The positive end of a fuel cell pack moves; the terminal it feeds does not. This link joins them at 380 A. Origin: middle of the fixed joint, x toward the moving one, underside at zero; millimetres.
- Moving joint: at x 153.4, same level, a copper tab with two M6 nuts, 26 apart across the link.
- Fixed joint: two M6 clinch nuts, 26 apart across the link, go into this piece in 8.7 holes; a terminal bar is screwed on top.
- Packs vary in length by 9 either way, and a pack moves up to 2.8 further away in use, over minutes.
- Current density about 2.5 A/mm².
- Free height above the joints: 26. Width up to 55.
- Beside the fixed joint the link lies flat on a plastic carrier, which ends at x 36, and snaps in between its hooked arms, 50.4 apart.
- An insulating heat-shrink sleeve, 0.6 thick, covers the link from x 38.4 to 136.4.
- Dry enclosure, warmed by the cells.
- 1,000 a year.

380 A at 2.5 A/mm² asks for 152 mm², so the link is 50 x 3.04. A solid bar of that section would push and pull on the joints every time the pack moved. I lay it up from thin copper foils, press welded solid at both ends and loose in between.

A straight stack still cannot stretch, so it has two bows. Each is made of four arcs of 15.5 mm radius through 50 degrees. The two store 13 mm of length. The worst demand is 9 for a long pack and 2.8 for its movement, 11.8 in all, so the foils never pull tight. The bows rise 11 mm, which puts their top 14 above the joint face. A pack that is 9 short squeezes them up to about 17, or 18 with the sleeve, still well inside the 26 available.

The ends stay flat for 26 mm of lap. One has two 8.7 holes for the clinch nuts, the other two 6.6 holes for the screws. Only the welded ends are tinned; tin between the loose foils would stiffen them.

The model, in build123d:

```python
"""Flexible busbar. Copper foils, welded solid and tinned at the ends. The bows let the moving joint follow the pack."""

import math
from build123d import *

CLEARANCE = {3: 3.2, 4: 4.5, 5: 5.5, 6: 6.6, 8: 9, 10: 10.5}
END_T = 22
CASE_L = 540
CASE_X0, CASE_X1 = END_T, END_T + CASE_L
MID_X = (CASE_X0 + CASE_X1) / 2
CELLS = 300
FOIL = 0.1
LAND_H = 0.4
MEA_T = 0.4
PLATE_GAP = 2 * LAND_H + MEA_T
CELL_PITCH = PLATE_GAP + 2 * FOIL
END_SHEET_T = 1.21
BLOCK_T = 40
FRONT_INSULATOR_T = 12
INSULATOR_X = CASE_X0 + BLOCK_T
PACK_X0 = INSULATOR_X + FRONT_INSULATOR_T
CELL_X0 = PACK_X0 + END_SHEET_T
CELL_X1 = CELL_X0 + CELLS * CELL_PITCH
PACK_X1 = CELL_X1 + END_SHEET_T
BUS_W = 50
BUS_T = 3.04
TAB_L = 32
LAP, LAP_PITCH, CLINCH_HOLE = 26, 26, 8.7
POLE_X = (MID_X - 32, MID_X + 32)  # minus, plus
LAP_X = (PACK_X0 + TAB_L - LAP / 2, *POLE_X, PACK_X1 - TAB_L + LAP / 2)
BOWS, BOW_R, BOW_ANGLE = 2, 15.5, 50  # four arcs each, with 13 mm of slack in all
SLEEVE_L = 98
SLEEVE_GAP = 4
BOW_X = LAP_X[3] - LAP_X[2] - LAP / 2 - SLEEVE_GAP - SLEEVE_L / 2
UP = (Align.CENTER, Align.CENTER, Align.MIN)


def row(count, pitch, middle=0):
    return [middle + (k - (count - 1) / 2) * pitch for k in range(count)]


def bowed_strip(first, last, cover=0):
    """The flexible busbar from first to last along x, under a cover so thick."""
    angle = math.radians(BOW_ANGLE)
    foot = 2 * BOW_R * math.sin(angle)
    with BuildPart(mode=Mode.PRIVATE) as strip:
        with BuildSketch(Plane.XZ):
            with BuildLine():
                for middle in row(BOWS, 2 * foot, BOW_X):
                    for z in (-cover, BUS_T + cover):
                        radius = BOW_R + BUS_T / 2 - z
                        knees = [(middle + s * (foot - radius * math.sin(angle)), z + radius * (1 - math.cos(angle))) for s in (-1, 1)]
                        RadiusArc((middle - foot, z), knees[0], -radius)
                        RadiusArc(*knees, 2 * BOW_R - radius)
                        RadiusArc(knees[1], (middle + foot, z), -radius)
                for start, end in ((BOW_X - BOWS * foot, first), (BOW_X + BOWS * foot, last)):
                    Polyline((start, -cover), (end, -cover), (end, BUS_T + cover), (start, BUS_T + cover))
            make_face()
        extrude(amount=BUS_W / 2 + cover, both=True)
    return strip.part


span = LAP_X[3] - LAP_X[2]
with BuildPart() as link:
    add(bowed_strip(-LAP / 2, span + LAP / 2))
    for x, d in ((0, CLINCH_HOLE), (span, CLEARANCE[6])):
        with Locations((x, 0, 0)), GridLocations(0, LAP_PITCH, 1, 2):
            Cylinder(d / 2, BUS_T, align=UP, mode=Mode.SUBTRACT)

result = link.part
```
